- Holds a worm, its bearing and its gearmotor in mesh with the wheel of a levelling screw. Four per platform, 800 a year.
- Datum: the screw's axis at the base plate's top face.
- Worm axis: parallel to Y at X -22.1, 7.5 mm up. The wheel is 33.7 mm across, 4.5 to 10.5 mm up. Their distance must survive refitting.
- Worm: 13.6 mm across, 34 mm long with its bearing already pressed on. Its set screw, at Y 11.5, is tightened from above.
- Bearing F684: 9 mm outside; its 10.3 x 1 mm flange bears towards -Y at Y -16, with 3 mm of body beyond.
- Gearmotor: face at Y 24, pilot 8.96 x 2 mm, two M2.5 threads 17 mm apart along X.
- Base: aluminium, 10 mm thick, with an 18 mm wide motor trough from Y 19 onwards.
- Above: a 54 mm spring seat comes down to 15.5 mm.
- Lifting thrust: 32 N towards -Y. Lowering thrust: less than that, towards +Y.

Bearing and motor must share one line, and that line must keep its distance from the wheel. The housing is therefore one C-shaped block, 38 x 44 x 14 mm, milled from 6061-T6 flat bar. The bores for the bearing and the motor's pilot are both 9.02 mm, so one reamer passes through both walls.

The pocket goes right through from top to bottom and is open towards the wheel. Its 36 mm length lets the 34 mm worm drop in with its bearing on, and a key reaches the set screw. The bearing's flange rests on the inside of its 4 mm wall, so lifting thrust presses it home. Lowering pulls it the other way; retaining compound in the seat holds it.

The motor's screws go in from the pocket. Two 4 mm holes in the bearing wall, in line with them, let the key through.

The 10 mm back wall takes two M4 screws and two 4 mm dowels; the dowels restore the mesh after removal. A height of 14 mm leaves 2 mm of metal over the bore and 1.5 mm below the spring seat.

CAD program (OpenSCAD, mm):

```openscad
// Worm housing. X and Y run from the screw's axis; Z = 0 is the bench, 13 mm below the base plate's top face.

$fn = 96;

BASE_T = 10;
FOOT_H = 3;
FLOOR = FOOT_H + BASE_T;
CUTTER_R = 4.5;
PIN_PRESS = 0.02;
DOWEL_D = 4;
WORM_BEARING = [4, 9, 4];
WORM_FLANGE_T = 1;
WORM_SEAT_D = WORM_BEARING[1] + 0.02;
KEY_HOLE_D = 4;
WORM_X = -22.1;
WORM_Z = 20.5;
WORM_END = 15;
MOTOR_Y = 24;
MOTOR_PITCH = 17;
HOUSING_X = [-48, -10];
HOUSING_Y = -20;
HOUSING_H = 14;
HOUSING_BACK = 10;
MOTOR_WALL = 4;
HOUSING_HOLES = [[-43, -13], [-43, 17]];
HOUSING_PINS = [[-43, -5], [-43, 9]];
CLEAR_M2_5 = 2.9;
CLEAR_M4 = 4.5;
eps = 0.01;

back = HOUSING_X[0];
mouth = HOUSING_X[1];
wall = -WORM_END - WORM_FLANGE_T;

module bore(d, z0, z1) {
    translate([0, 0, min(z0, z1) - eps])
        cylinder(d = d, h = abs(z1 - z0) + 2 * eps);
}

module profile() {
    difference() {
        translate([back, HOUSING_Y])
            square([mouth - back, MOTOR_Y - HOUSING_Y]);
        translate([back + HOUSING_BACK, wall])
            offset(r = CUTTER_R) offset(delta = -CUTTER_R)
                square([mouth - back, MOTOR_Y - MOTOR_WALL - wall]);
    }
}

difference() {
    translate([0, 0, FLOOR])
        linear_extrude(HOUSING_H) profile();

    translate([WORM_X, 0, WORM_Z]) rotate([-90, 0, 0]) {
        bore(WORM_SEAT_D, HOUSING_Y, MOTOR_Y);  // in line, for an F684 bearing and the motor's pilot
        for (s = [-1, 1])
            translate([s * MOTOR_PITCH / 2, 0, MOTOR_Y]) {
                bore(CLEAR_M2_5, 0, -MOTOR_WALL);
                bore(KEY_HOLE_D, -MOTOR_Y - WORM_END, HOUSING_Y - MOTOR_Y);  // lets the driver through
            }
    }

    for (p = HOUSING_HOLES)
        translate(p) bore(CLEAR_M4, FLOOR, FLOOR + HOUSING_H);
    for (p = HOUSING_PINS)
        translate(p) bore(DOWEL_D + PIN_PRESS, FLOOR, FLOOR + HOUSING_H);
}
```
